We need the intermediate column for each side of a welded steel cabinet frame, 400 a year. It stands between a lower and an upper side rail, 1,538 mm apart. Heights below are from the lower rail's top.

- Its inner face lies in the plane of the corner posts' inner faces. The side panel's folded lips begin 41 mm outboard of that plane.
- A shelf seat, 36 mm wide, is welded to the inner face with its top at 580. It brings 450 N, acting 28 mm from the face.
- Two cross rails, 40 mm high, butt against the inner face at 1,035 and 1,455. They bring another 200 N.
- At 955, earth cables are screwed on with M6, one from the front and, on the left column, one from behind.

The frame is powder coated as a whole and stands indoors.

The column has 41 mm of room across, and the seat is 36 mm wide. A 40 mm square tube takes both and leaves 1 mm to the panel's lips. Rolled tube with a 3 mm wall has corners of about 6 mm, not the 2 mm drawn, so only 28 mm of the face is flat and the seat overhangs the flat by 4 mm at each side. Welds along the flat are enough: the seat is 10 mm thick, so its load pulls on the upper weld with 450 × 28 / 10 = 1,260 N, which is 15 N/mm² on a 3 mm throat. I take S235 because it welds to the rest of the frame, with a 3 mm wall.

The load is small. With its rolled corners the section is 421 mm², so 650 N gives 1.5 N/mm². The seat's load acts 48 mm from the tube's axis and adds 450 × 48 / 4,660 = 4.6 N/mm² in bending.

The tube is sawn square to 1,538 mm, so it drops between the rails and needs no end plates. One M6 thread at 955 mm runs through both the front and the rear wall. A single drilling then serves both earth screws, and the same piece fits either side of the cabinet. It is drilled and tapped in a jig before welding.

Before the frame is coated, the thread is plugged and a spot 20 mm across is masked round it in front, and on the left column behind as well. Otherwise the powder coat would cover the thread and the faces where the earth lugs land, and paint under a lug can break the earth connection. The spot lies within the 28 mm flat and has room for the palm of an M6 lug, about 13 mm across. Its bare steel gets contact grease against rust when the lug is screwed on.

CAD program (build123d, mm):

```python
"""Upright. The origin is its middle, 769 above the lower rail's top; its front faces -Y. The heights named _Z are from the ground."""

from build123d import *

def pair(apart, middle=0):
    return (middle - apart / 2, middle + apart / 2)


BASE_Z, TOP_Z = 105, 1763
TUBE, TUBE_R = 60, 2
RAIL_WALL = 3
DECK_Z, HEAD_Z = BASE_Z + TUBE, TOP_Z - TUBE
OPENING_H, MID_Z = HEAD_Z - DECK_Z, (BASE_Z + TOP_Z) / 2
UPRIGHT = 40
UPRIGHT_EARTH_Z = 1120
FRONT = Rot(90, 0, 0)
HERE, MIDDLE = Location(), [(0, 0)]
STANDING, CUT = (Align.CENTER, Align.CENTER, Align.MIN), Mode.SUBTRACT


def span(size):
    return sorted(size) if isinstance(size, (tuple, list)) else pair(size)


def block(x, y, z, at=MIDDLE, on=HERE, mode=Mode.ADD):
    (x0, x1), (y0, y1), (z0, z1) = span(x), span(y), span(z)
    with Locations(*[on * Pos(u + x0, v + y0, z0) for u, v in at]):
        Box(x1 - x0, y1 - y0, z1 - z0, align=Align.MIN, mode=mode)


def rounded(x, y, z, radius, at=MIDDLE, on=HERE, mode=Mode.ADD):
    (x0, x1), (y0, y1), (z0, z1) = span(x), span(y), span(z)
    with BuildSketch(Plane(on * Pos((x0 + x1) / 2, (y0 + y1) / 2, z0))) as outline:
        with Locations(*at):
            RectangleRounded(x1 - x0, y1 - y0, radius)
    extrude(outline.sketch, z1 - z0, mode=mode)


def boss(d, z, at=MIDDLE, on=HERE, mode=Mode.ADD):
    z0, z1 = span(z)
    with Locations(*[on * Pos(u, v, z0) for u, v in at]):
        Cylinder(d / 2, z1 - z0, align=STANDING, mode=mode)


def holes(d, z, at=MIDDLE, on=HERE):
    boss(d, z, at, on, CUT)


def tube(w, h, length, wall, on=HERE):
    rounded(w, h, length, TUBE_R, on=on)
    block(w - 2 * wall, h - 2 * wall, length, on=on, mode=CUT)


with BuildPart() as upright:
    tube(UPRIGHT, UPRIGHT, OPENING_H, RAIL_WALL)
    holes(6, UPRIGHT, [(0, UPRIGHT_EARTH_Z - MID_Z)], FRONT)  # earth screws, in front and behind; plugged, and masked 20 across, before the powder coat

result = upright.part
```
